This is the bone of a prosthetic fingertip. It sits inside a soft cap and is curled by two flat steel rods. Positions are y, z in mm from the middle joint; z runs to the tip, and the palm is at -y.

- Turns on a 2.5 mm steel pin at (0, 0), between two plates 9.4 mm apart, bending from 11° to 107°.
- The rods are 0.8 mm thick, 2 mm either side of the mid-plane, with 4 mm eyes on a 2 mm pin, 9 mm long, at (-4.2, 3.5). They come from the knuckle's side.
- A 4.6 mm coil spring lies between them, in a window in each rod, and comes close to the joint. Round the window the rods are 5.1 mm wide, from as near as 4.3 mm to their pin's axis.
- The cap's cavity starts at z = 9.3, 10.8 mm wide and 11.4 mm deep. It deepens to 12 mm at (-0.6, 19), then narrows to 9 x 8.6 mm at (-6.2, 37.5), leaning 24° to the palm, and ends in a dome 5.1 mm long.
- One 1.7 mm screw holds the cap from the side at (1.5, 14).
- Rods pull with 67 N in the rated grip, and 330 N before a fuse pin shears.
- 100 a year.

The cap fixes the outside, so the work lies round the joint. There the bone is 9.1 mm wide, which leaves 0.15 mm on each side between the plates, with a 6.9 mm radius about the pin.

Two slots, 1.1 mm wide, take the rods and are shaped to let them swing through the whole bend. The middle is cut away below the joint for the end of the spring.

The rods' pin is pressed into its hole, while the rods' eyes turn on it. It bears on the 6.9 mm of resin left between and beside the slots: 330 N / (6.9 x 2 mm) = 24 MPa at the worst, which a tough resin can take for a single overload. The joint's hole runs freely on its pin. Both are printed under size and reamed.

Printing on its side in resin gives the domed body and the slots in one piece. The cap's screw cuts its own thread in a 1.3 mm hole.

The model, in CadQuery:

```python
"""Distal phalanx. The bone of a fingertip, which the rods bend as the knuckle turns."""

import math
import cadquery as cq

CORE_W = 9.4
KNUCKLE_PIN = 2.5
LINK_PIN = 2
ROD_EYE = (-4.2, 3.5)  # on the distal phalanx
THIN = 0.8
ROD_X = 2
TIP_ROWS = [(0, 9.3, 0, 7.3, 7.6, 2.8), (-0.6, 19, 7, 7.3, 7.9, 2.6), (-2.8, 29, 17, 7, 7.3, 2.4), (-6.2, 37.5, 24, 6.4, 6.2, 2.2)]  # y, z, lean, half width, half depth, fullness
TIP_DOME, TIP_WALL, TIP_SCREW = 7, 1.9, (1.5, 14)
PLAY = 0.03
PRINTED_PLAY = PLAY - 0.01  # of a running bore in resin, before its reamer takes the last hundredth
PILOT = {1.7: 1.3, 2.2: 1.7, 2.9: 2.3}  # thread-forming screws in plastic


def between(rows, at):
    """The row at a value of its first column, on a smooth curve that never overshoots the rows."""
    k = max(i for i in range(len(rows) - 1) if i == 0 or rows[i][0] <= at)
    rates = [[(v - u) / (b[0] - a[0]) for u, v in zip(a, b)] for a, b in zip(rows, rows[1:])]
    slopes = [rates[0], *([2 * p * q / (p + q) if p * q > 0 else 0 for p, q in zip(a, b)] for a, b in zip(rates, rates[1:])), rates[-1]]
    h = rows[k + 1][0] - rows[k][0]
    t = (at - rows[k][0]) / h
    return [(1 + 2 * t) * (1 - t) ** 2 * a + t * (1 - t) ** 2 * h * p + t * t * (3 - 2 * t) * b + t * t * (t - 1) * h * q for a, b, p, q in zip(rows[k], rows[k + 1], slopes[k], slopes[k + 1])]


def steps(first, last, count):
    return [first + (last - first) * k / (count - 1) for k in range(count)]


def turned(point, angle):
    x, y = point
    c, s = math.cos(math.radians(angle)), math.sin(math.radians(angle))
    return x * c - y * s, x * s + y * c


def full_oval(angle, fullness):
    """A point of the unit oval: fullness 2 is a circle, 4 nearly a square."""
    c, s = math.cos(math.radians(angle)), math.sin(math.radians(angle))
    r = (abs(c) ** fullness + abs(s) ** fullness) ** (-1 / fullness)
    return r * c, r * s


def on_digit(row, angle, wall=0.0):
    """A point on a digit's section."""
    y, z, lean, half_w, half_d, fullness = row
    u, v = full_oval(angle, fullness)
    dy, dz = turned((v * (half_d - wall), 0), lean)
    return cq.Vector(u * (half_w - wall), y + dy, z + dz)


def along(rows, share):
    """A digit's section at a share of its length."""
    run = [0]
    for a, b in zip(rows, rows[1:]):
        run.append(run[-1] + math.dist(a[:2], b[:2]))
    return between([(s / run[-1], *row) for s, row in zip(run, rows)], share)[1:]


def digit(rows, dome, wall=0.0, count=9, seam=54):
    """A smooth digit through its sections, closed by a dome; with a wall, the room inside it."""
    sections = [(*r[:3], r[3] - wall, r[4] - wall, r[5]) for r in (along(rows, s) for s in steps(0, 1, count))]
    y, z, lean, half_w, half_d, fullness = sections[-1]
    for angle in (22, 42, 60, 74, 84):
        dy, dz = turned((0, (dome - wall) * math.sin(math.radians(angle))), lean)
        sections.append((y + dy, z + dz, lean, half_w * math.cos(math.radians(angle)), half_d * math.cos(math.radians(angle)), fullness))
    wires = []
    for r in sections:
        points = [on_digit(r, a) for a in range(seam, seam + 360, 18)]
        wires.append(cq.Wire.assembleEdges([cq.Edge.makeSpline(points, periodic=True, parameters=list(range(21)))]))
    return cq.Workplane(obj=cq.Solid.makeLoft(wires))


def belt(circles):
    """The outline that a string takes round circles (x, y, radius), listed anticlockwise; a negative radius is a hollow."""
    touch = []
    for (x, y, r), (u, v, s) in zip(circles, circles[1:] + circles[:1]):
        length = math.dist((x, y), (u, v))
        angle = math.atan2(v - y, u - x) - math.acos((r - s) / length)
        out = math.cos(angle), math.sin(angle)
        touch.append(((x + r * out[0], y + r * out[1]), (u + s * out[0], v + s * out[1])))
    outline = cq.Workplane("YZ").moveTo(*touch[0][0])
    for (_, b), (c, _), (_, _, r) in zip(touch, touch[1:] + touch[:1], circles[1:] + circles[:1]):
        outline = outline.lineTo(*b)
        if r:
            outline = outline.tangentArcPoint(c, relative=False)
    return outline.close()


half = CORE_W / 2 - 0.15
distal = digit(TIP_ROWS, TIP_DOME, TIP_WALL).union(
    belt([(0, 0, 6.9), (5.9, TIP_ROWS[0][1], 0), (-5.9, TIP_ROWS[0][1], 0), (*ROD_EYE, 2.6)]).extrude(half, both=True)
)
for x in (-ROD_X, ROD_X):  # slots of the two rods
    distal = distal.cut(
        cq.Workplane("YZ", origin=(x, 0, 0))
        .polyline([(-9, 7), (-9, -8), (8, -8), (8, -2.6), (0, -2.4), (-1.6, -1.8), (-1.95, 0), (-1.95, 1), (-1.2, 2.4), (-1.2, 7)])
        .close()
        .extrude(THIN / 2 + 0.15, both=True)
    )
# room for the end of the return spring
distal = distal.cut(
    cq.Workplane("YZ").polyline([(-8, 0), (-2.4, -0.9), (1.2, -8), (-8, -8)]).close().extrude(ROD_X, both=True)
)
for centre, diameter in (
    ((0, 0), KNUCKLE_PIN + PRINTED_PLAY),
    (ROD_EYE, LINK_PIN - PLAY),  # reamed to its pin's press
    (TIP_SCREW, PILOT[1.7]),
):
    distal = distal.cut(cq.Workplane("YZ").moveTo(*centre).circle(diameter / 2).extrude(CORE_W, both=True))

result = distal
```
